Please design the removable floor of a countertop cooker's cabinet. It carries about 2 kg of electrics and lets in cooling air. Origin: wok axis, y to the rear, mm.

- Side sills above it have M4 nuts at x ±190, y −162, 28 and 218.
- Front and rear sills end at y −226 and 282, side sills at x ±180.5; whatever stands up from the floor's edges must pass between them.
- Foot necks, 15 across, press on the side sills at x ±194, y −215 and 271.
- Two 120 fans at (0, 0) and (40, 210), M4 holes on 105 square.
- M3 pillars on 246 × 114 about (40, 210).
- Board standoffs (4.2 holes) on 120 × 80 about (−110, −135).
- Supply, M3: (−136.5, 36.5), (−103.5, 36.5).
- Terminal block, M4: (−164, 205), (−106, 205).
- M5 earth studs: (−110, 175), (−70, 215).
- Wire saddles at (−168, −52) and (−168, 145): 4.8 pegs, 30 apart in y.

Greasy, damp air; low mass matters. 500 a year.

The panel has to hold the electrics flat, breathe, and come off once the feet are screwed out. I laser-cut it from 1.52 mm 5052-H32 sheet and fold it: light, and happy in damp air.

The middle part is 406 mm wide and 460 mm long, so it reaches under the side sills and their six screws. Beyond that it narrows to 358 mm. The four corners this leaves open let the foot necks bear straight on the sills, with over 5 mm of room.

The narrow ends stop 0.5 mm short of the front and rear sills. Each ends in a lip 12 mm high, folded upward, which stiffens the sheet across its width and leaves the underside flat.

Each fan gets four rings of 6.5 mm slots, broken by 5 mm spokes. That opens about 55 cm² and leaves 2.5 mm between rings. All other holes are plain round ones, cut in the same pass.

CAD program (FreeCAD, mm):

```python
"""Floor panel."""

import FreeCAD as App
import Part
from FreeCAD import Vector
from math import asin, cos, degrees, radians, sin


def polar(radius, angle, centre=(0, 0)):
    return Vector(centre[0] + radius * cos(radians(angle)), centre[1] + radius * sin(radians(angle)), 0)


def corners(dx, dy, centre=(0, 0)):
    return [(centre[0] + i * dx / 2, centre[1] + j * dy / 2) for i in (-1, 1) for j in (-1, 1)]


GA16 = 1.52
THICK_BEND = 2
CLEAR = {3: 3.4, 4: 4.5, 5: 5.5, 6: 6.6, 10: 11}
STANDOFF_HOLE = 4.2
DECK_D = 550
DECK_FRONT = -247
MID_Y = DECK_FRONT + DECK_D / 2
FLOOR_SCREWS = [(x, MID_Y + y) for x in (-190, 190) for y in (-190, 0, 190)]
FLOOR_W, FLOOR_D, FLOOR_TONGUE, FLOOR_WING, FLOOR_LIP = 406, 507, 358, 460, 12
FAN_HOLES = 105
SINK_AT = (40, 210)
COIL_FAN_AT = (0, 0)
GRILLE_RINGS, GRILLE_SLOT, GRILLE_SPOKE = (24, 33, 42, 51), 6.5, 5
PILLARS = corners(246, 114)
CONTROL_AT = (-110, -135)
CONTROL_HOLES = corners(120, 80)
SUPPLY_AT = (-122, 50)
SUPPLY_HOLES = [(-14.5, -13.5), (18.5, -13.5)]
BLOCK_AT, BLOCK_SCREWS = (-135, 205), (-29, 29)
FLOOR_EARTHS = [(-110, 175), (-70, 215)]
SADDLES = {"signal": (-168, -52), "power": (-168, 145)}
SADDLE_PEGS = (-15, 15)
SADDLE_PEG_D = 4.8


def hole(x, y, d):
    return Part.makeCylinder(d / 2, GA16 + 2, Vector(x, y, -1))


def arc_slot(radius, start, end, width, centre=(0, 0)):
    """A round-ended slot along an arc, cutting through the sheet."""
    r = width / 2
    middle = (start + end) / 2
    outer = [polar(radius + r, a, centre) for a in (start, middle, end)]
    inner = [polar(radius - r, a, centre) for a in (end, middle, start)]
    start_tip = polar(r, start - 90, polar(radius, start, centre))
    end_tip = polar(r, end + 90, polar(radius, end, centre))
    wire = Part.Wire([
        Part.Arc(*outer).toShape(),
        Part.Arc(outer[2], end_tip, inner[0]).toShape(),
        Part.Arc(*inner).toShape(),
        Part.Arc(inner[2], start_tip, outer[0]).toShape(),
    ])
    wire.translate(Vector(0, 0, -1))
    return Part.Face(wire).extrude(Vector(0, 0, GA16 + 2))


def flange(y, length, height, t, radius):
    """A flange folded square upwards from the sheet's edge at y."""
    def at(out, up):
        return Vector(-length / 2, y + out, up)

    bend = radius + t
    k = sin(radians(45))
    wire = Part.Wire([
        Part.Arc(at(0, 0), at(bend * k, bend - bend * k), at(bend, bend)).toShape(),
        Part.makePolygon([at(bend, bend), at(bend, height), at(radius, height), at(radius, bend)]),
        Part.Arc(at(radius, bend), at(radius * k, bend - radius * k), at(0, t)).toShape(),
        Part.makeLine(at(0, t), at(0, 0)),
    ])
    return Part.Face(wire).extrude(Vector(length, 0, 0))


def fan_grille(centre):
    cuts = []
    for radius in GRILLE_RINGS:
        gap = degrees(asin((GRILLE_SPOKE + GRILLE_SLOT) / 2 / radius))
        for quarter in range(0, 360, 90):
            cuts.append(arc_slot(radius, quarter + gap, quarter + 90 - gap, GRILLE_SLOT, centre))
    for x, y in corners(FAN_HOLES, FAN_HOLES, centre):
        cuts.append(hole(x, y, CLEAR[4]))
    return cuts


half = FLOOR_D / 2 - THICK_BEND - GA16
tongue = Part.makeBox(FLOOR_TONGUE, 2 * half, GA16, Vector(-FLOOR_TONGUE / 2, MID_Y - half, 0))
wing = Part.makeBox(FLOOR_W, FLOOR_WING, GA16, Vector(-FLOOR_W / 2, MID_Y - FLOOR_WING / 2, 0))
wing = wing.makeFillet(4, [e for e in wing.Edges if e.BoundBox.ZLength > GA16 / 2])

back = flange(MID_Y + half, FLOOR_TONGUE, FLOOR_LIP, GA16, THICK_BEND)
front = back.rotated(Vector(0, MID_Y, 0), Vector(0, 0, 1), 180)
floor = tongue.multiFuse([wing, back, front]).removeSplitter()

cuts = fan_grille(SINK_AT) + fan_grille(COIL_FAN_AT)
for centre, places, d in (((0, 0), FLOOR_SCREWS, CLEAR[4]), (CONTROL_AT, CONTROL_HOLES, STANDOFF_HOLE), (SUPPLY_AT, SUPPLY_HOLES, CLEAR[3]),
                          (BLOCK_AT, [(x, 0) for x in BLOCK_SCREWS], CLEAR[4]), ((0, 0), FLOOR_EARTHS, 5), (SINK_AT, PILLARS, CLEAR[3]),
                          *((at, [(0, y) for y in SADDLE_PEGS], SADDLE_PEG_D) for at in SADDLES.values())):
    for x, y in places:
        cuts.append(hole(centre[0] + x, centre[1] + y, d))

result = floor.cut(cuts)
Part.show(result)
```
